Under a drone's belly, this part holds a left and a right landing leg in line and carries one side of the camera's mount. With the middle of the legs' axis as datum, the legs are 16 mm tubes that begin 6 mm to either side; the belly is flat 17 mm above, and M4 bolts come down through it at ±35 mm along the axis and reach 7.3 mm further. Three rubber mounts with 8 mm M4 studs and nuts stand on a face 7 mm below the axis, 23 mm to one side, at 0 and ±36 mm; the camera starts 20 mm below the axis. A hard landing pushes each foot, 322 mm out, up with 450 N. The legs must be replaceable, salt spray is usual, and two drones need four of these: 240 a year.

Replaceable legs call for a clamp, not glue. The block is 92 mm long, bored 16.1 mm for 40 mm from each end, and slit along one side. Four M4 screws in the ear beside the slit pinch the legs.

The left and right legs' moments meet inside the block, so on a level landing the belly sees only the push. Where the bores end, 450 N x (322 - 35) mm = 129 N m over about 2,460 mm³ gives some 52 MPa, well within 6061-T6, as long as the pinch screws keep both halves acting as one.

On top, a pad 12 mm wide rises to the belly. It gives the bolts about 9 mm of metal above the bore, enough for their 7.3 mm. On the side away from the slit, a 4 mm ledge carries the three mounts; it is thin so that their 8 mm studs still take a nut and end above the camera.

It is milled from two sides, bored and tapped in a jig, and slit last, as a slit block would spring under the drill. Anodising resists salt.

The part in CadQuery (millimetres):

```python
"""Leg bridge. Clamps a left and a right leg end to end; x runs along the legs, the slit opens to +y."""

import math
import cadquery as cq

ARM_Z = 393  # widest line of the drone's body, above the floor
M4_CLEAR = 4.5
LEAD_IN = 0.5
BELLY_H = 53
LEG_TOP_X = 54
LEG_TOP_Z = 323
LEG_START = 6
BRIDGE_L, BRIDGE_HALF_W, BRIDGE_PAD_W, BRIDGE_SHOULDER = 92, 11, 12, 10.5
BRIDGE_BORE, BRIDGE_SLIT, BRIDGE_SLIT_END = 16.1, 1.5, -5
EAR_OUT, EAR_LOW, PINCH_OUT, PINCH_AT = 19, 6, 14.6, (-38, -16, 16, 38)
SILL_IN, SILL_T = 31, 4  # the bridge's ledge for the dampers
BOLT_Y = 35
DAMPER_X = 31
DAMPER_Y = 36
BELLY_Z = ARM_Z - BELLY_H
BRIDGE_TOP = BELLY_Z - LEG_TOP_Z

half, pad, radius, end = BRIDGE_HALF_W, BRIDGE_PAD_W / 2, BRIDGE_BORE / 2, BRIDGE_L / 2
bore = (
    cq.Workplane("XY")
    .polyline([
        (end, 0), (end, radius + LEAD_IN), (end - LEAD_IN, radius), (LEG_START, radius),
        (LEG_START - radius / math.tan(math.radians(59)), 0),  # it ends in the drill's point
    ])
    .close()
    .revolve(360, (0, 0), (1, 0))
)
slit = (
    cq.Workplane("XY", origin=(0, BRIDGE_SLIT_END, 0))
    .box(BRIDGE_L, 2 * EAR_OUT, BRIDGE_SLIT, centered=(True, False, True))
)
pinch = [(x, PINCH_OUT) for x in PINCH_AT]

bridge = (
    cq.Workplane("YZ")
    .polyline([
        (-half, SILL_T - half), (-SILL_IN, SILL_T - half), (-SILL_IN, -half),
        (half - 4, -half), (half - 1, 3 - half),  # 3 mm chamfer
        (half - 1, -EAR_LOW), (EAR_OUT, -EAR_LOW), (EAR_OUT, BRIDGE_SHOULDER), (pad, BRIDGE_SHOULDER),
        (pad, BRIDGE_TOP), (-pad, BRIDGE_TOP), (-pad, BRIDGE_SHOULDER), (-half, BRIDGE_SHOULDER),
    ])
    .close()
    .extrude(BRIDGE_L / 2, both=True)
    .cut(bore)
    .cut(bore.mirror("YZ"))
    .cut(slit)
    .copyWorkplane(cq.Workplane("XY"))
    .pushPoints([(-BOLT_Y, 0), (BOLT_Y, 0)] + pinch)
    .circle(4 / 2)
    .cutBlind(BRIDGE_TOP)
    .pushPoints(pinch)
    .circle(M4_CLEAR / 2)
    .cutBlind(-EAR_LOW)
    .pushPoints([(x, DAMPER_X - LEG_TOP_X) for x in (-DAMPER_Y, 0, DAMPER_Y)])
    .circle(M4_CLEAR / 2)
    .cutThruAll()
)

result = bridge
```
